Four outriggers carry the bed of a welding robot, and each root needs stiffening.

Take the corner where the outrigger's top meets the bed's corner post as datum. The outrigger is a 30 x 50 x 3 mm box section that runs 170 mm straight out. The post is 50 mm wide and rises 655 mm above the datum. The outrigger's centre line lies 8 mm outside the post's. A weld bead runs across the corner itself.

The leg pushes up 145 mm out from the post, with 3.5 kN normally and 7 kN if the floor is uneven. Outrigger and post are S235. Quantity: 240 a year.

Alone, the outrigger sees 7,000 N x 145 mm = 1,015 N m at its root. Its section modulus is about 5,700 mm³, so the stress would be 178 MPa, right at a weld. That is too close to the 235 MPa yield of S235.

An 8 mm triangular plate on top of the outrigger, 140 mm out and 155 mm up, moves the load into the post. Even by itself its root section, 147 mm deep beside the cut corner, gives 8 x 147² / 6 = 28,800 mm³, or 35 MPa. It ends almost above the leg's middle, where the outrigger's bending has nearly gone.

The plate is laser-cut from S235. Its inner corner is cut off by 8 mm to pass over the weld bead. Both tips end in a 6 mm edge, because a sharp point would melt away under the arc.

The model, in build123d:

```python
"""Leg gusset, drawn flat: the datum corner is the origin, x runs out along the outrigger and y up the post."""

from build123d import *

GUSSET, GUSSET_T = 155, 8


def outline(points, plane=Plane.XY):
    """A polygon; a third number rounds that corner."""
    with BuildSketch(plane) as sketch:
        with BuildLine():
            Polyline(*[p[:2] for p in points], close=True)
        make_face()
        for p in points:
            if len(p) == 3:
                fillet(sketch.vertices().sort_by_distance((p[0], p[1], 0))[0], p[2])
    return sketch.sketch


def prism(points, length, plane=Plane.XY, mode=Mode.ADD):
    extrude(outline(points, plane), length, dir=plane.z_dir, mode=mode)


with BuildPart() as p:
    prism([(8, 0), (GUSSET - 15, 0), (GUSSET - 15, 6), (6, GUSSET), (0, GUSSET), (0, 8)], GUSSET_T)

result = p.part
```
